- Right side wall of a carrier's deck, 1,550 mm long; 150 a year.
- Datum: underside, straight above the deck's pivot; x from −800 (front) to 750.
- Floor plates rest on its top, 235 mm up, and meet at x = 250. Their M5 screws stand 23 mm in from the outer face: five evenly from x = −774 to 233, three from 267 to 723.
- A battery guard, 30 to 33 mm in from the outer face, supports the top edge.
- Truck tines, 120 x 50 mm, pass through from the side, low down, at x = ±260.
- Lashing hooks pull with 4 kN.
- Fuses are reached at x = 6, 100 mm up. Their cover is 248 x 160 mm, with two M5 screws 228 apart.
- The press brake folds 1,250 mm at most.

One sheet does it: 5 mm S355, cut by laser, with its top edge folded inward. The flange is 33 mm wide, so it reaches over the battery guard and rests on it. Eight M5 threads in it take the floor plates' screws.

At 1,550 mm the fold is too long for the brake. A 6 mm relief at x = 250, under the plates' seam, parts it into 1,047 and 497 mm. It is welded shut afterwards.

The tine openings are 138 wide and 73 high, open at the bottom, with rounded corners. Five hook slots of 60 x 30 mm lie 166 mm up. The strip above a slot is 54 mm high, and a 4 kN hook bends it with 4,000 × 60/4 = 60 Nm, or 25 MPa.

The fuse opening is 205 x 136 mm, so the cover laps it all round. There is also a rounded hand hole of 145 x 70 mm toward the rear.

The model, in build123d:

```python
"""Deck right side."""

import math
from build123d import *

DECK_FRONT = -800
DECK_REAR = 750
DECK_HALF = 400
DECK_H = 235
SIDE_T = 5
DECK_BEND_R = 8
SIDE_FLANGE = 33
FOLD_RELIEF = 6  # parts each side's fold in two under the seam, for a brake of 1250, and is welded shut
FLANGE_IN = DECK_HALF - SIDE_FLANGE
UNDER_FOLD = DECK_H - 16
SLOT, SLOT_Z, SLOT_XS = (60, 30), 166, (-722, -462, -172, 245, 651)
HAND_SLOT, HAND_SLOT_AT = (145, 70), (472, 150)
POCKET, POCKET_AT, POCKET_PITCH = (205, 136), (6, 100), 228  # for the fuses
POCKET_SCREWS = [(POCKET_AT[0] + k * POCKET_PITCH / 2, POCKET_AT[1]) for k in (-1, 1)]
FORK_X = 260
FORK_W = 138
FORK_TOP = 73
SEAM_X = 250
CROSS_XS = (-310, -190, SEAM_X, 500)
PLATE_SCREW_XS = ((DECK_FRONT + 26, CROSS_XS[0], SEAM_X - 17), (SEAM_X + 17, DECK_REAR - 27))  # for each floor plate; only the first and last are used here, as the ends of its row of screws
EDGE_SCREW_Y, EDGE_SCREW_COUNTS = FLANGE_IN + 10, (5, 3)  # in the sides' flanges
EDGE_SCREW_XS = [[xs[0] + (xs[-1] - xs[0]) * k / (count - 1) for k in range(count)] for xs, count in zip(PLATE_SCREW_XS, EDGE_SCREW_COUNTS)]
X, Y, Z = Vector(1, 0, 0), Vector(0, 1, 0), Vector(0, 0, 1)
CUT = Mode.SUBTRACT


def closed(runs):
    """The face inside a chain of corners, each one point or three points of an arc."""
    edges = []
    for run, following in zip(runs, runs[1:] + runs[:1]):
        if len(run) == 3:
            edges.append(Edge.make_three_point_arc(*run))
        if (following[0] - run[-1]).length > 1e-6:
            edges.append(Edge.make_line(run[-1], following[0]))
    face = Face(Wire(edges))
    return face if face.normal_at().Z > 0 else -face


def figure(*corners):
    """A polygon of corners (u, v), or (u, v, radius) where they are rounded."""
    points, runs = [Vector(c[0], c[1]) for c in corners], []
    for k, (corner, p) in enumerate(zip(corners, points)):
        if len(corner) < 3:
            runs.append([p])
            continue
        a, b = (points[k - 1] - p).normalized(), (points[(k + 1) % len(points)] - p).normalized()
        half, r = math.acos(a.dot(b)) / 2, corner[2]
        runs.append([p + a * (r / math.tan(half)), p + (a + b).normalized() * (r / math.sin(half) - r), p + b * (r / math.tan(half))])
    return closed(runs)


def outline(*corners, mode=Mode.ADD):
    add(figure(*corners), mode=mode)


def folded(middle, t, radius):
    """The section of a sheet that is bent along this middle line, with this inside radius."""
    points, sides = [Vector(*p) for p in middle], {1: [], -1: []}
    ways = [(b - a).normalized() for a, b in zip(points, points[1:])]
    for k, p in enumerate(points):
        a, b = ways[max(k - 1, 0)], ways[min(k, len(ways) - 1)]
        mitre = Z.cross(a + b) / (1 + a.dot(b))
        for side, corners in sides.items():
            q = p + mitre * (side * t / 2)
            corners.append((q.X, q.Y) if k in (0, len(ways)) else (q.X, q.Y, radius + t * (a.cross(b).Z * side < 0)))
    outline(*sides[1], *sides[-1][::-1])


def holes(points, d):
    with Locations(*points):
        Circle(d / 2, mode=CUT)


def slots(points, w, h, r, mode=CUT):
    with Locations(*points):
        if w == h == 2 * r:
            Circle(r, mode=mode)
        elif 2 * r == min(w, h):
            SlotOverall(max(w, h), min(w, h), rotation=90 * (h > w), mode=mode)
        else:
            RectangleRounded(w, h, r, mode=mode)


def block(xs, ys, zs, r=0, about=Axis.Z, mode=Mode.ADD):
    """A box between these limits, its edges along one axis rounded."""
    box = Solid.make_box(*(abs(b - a) for a, b in (xs, ys, zs)), Plane((min(xs), min(ys), min(zs))))
    add(box.fillet(r, box.edges().filter_by(about)) if r else box, mode=mode)


def drilled(points, way, d, depth, sunk=0, blind=False):
    """Holes from these points; a blind one ends in the drill's cone, and sunk is the diameter of a 90 degree countersink."""
    mouth = [(sunk / 2, 0), (d / 2, (sunk - d) / 2)] if sunk else [(d / 2, 0)]
    tool = Solid.revolve(Plane.XZ * figure((0, 0), *mouth, (d / 2, depth), (0, depth + 0.3 * d * blind)), 360, Axis.Z)
    add([aim(p, way) * tool for p in points], mode=CUT)


def aim(at, way, x=None):
    """The place whose z axis points this way."""
    way = Vector(way).normalized()
    return Location(Plane(Vector(at), x or (X - way * way.X if abs(way.X) < 0.9 else Y - way * way.Y), way))


s = 1

forks = [c for x in (-FORK_X, FORK_X) for c in ((x - FORK_W / 2, 0, 10), (x - FORK_W / 2, FORK_TOP, 4), (x + FORK_W / 2, FORK_TOP, 4), (x + FORK_W / 2, 0, 10))]
middle, top = DECK_HALF - SIDE_T / 2, DECK_H - SIDE_T / 2
with BuildPart() as side:
    with BuildSketch(Plane.XZ):
        outline((DECK_FRONT, 0, 4), *forks, (DECK_REAR, 0, 4), (DECK_REAR, UNDER_FOLD), (DECK_FRONT, UNDER_FOLD))
        slots([(x, SLOT_Z) for x in SLOT_XS], *SLOT, 12)  # for lashing hooks
        slots([HAND_SLOT_AT], *HAND_SLOT, 32)
        slots([POCKET_AT], *POCKET, 6)
        holes(POCKET_SCREWS, 5)
    extrude(amount=SIDE_T / 2, both=True)
    with BuildSketch(Plane.YZ.offset(DECK_FRONT)):
        folded([(0, UNDER_FOLD), (0, top), (s * (FLANGE_IN - middle), top)], SIDE_T, DECK_BEND_R)
    extrude(amount=DECK_REAR - DECK_FRONT)
    block((SEAM_X - FOLD_RELIEF / 2, SEAM_X + FOLD_RELIEF / 2), (-SIDE_FLANGE, SIDE_FLANGE), (UNDER_FOLD - 2, DECK_H), mode=CUT)
    drilled([(x, s * (EDGE_SCREW_Y - middle), DECK_H) for xs in EDGE_SCREW_XS for x in xs], -Z, 5, SIDE_T)

result = side.part
```
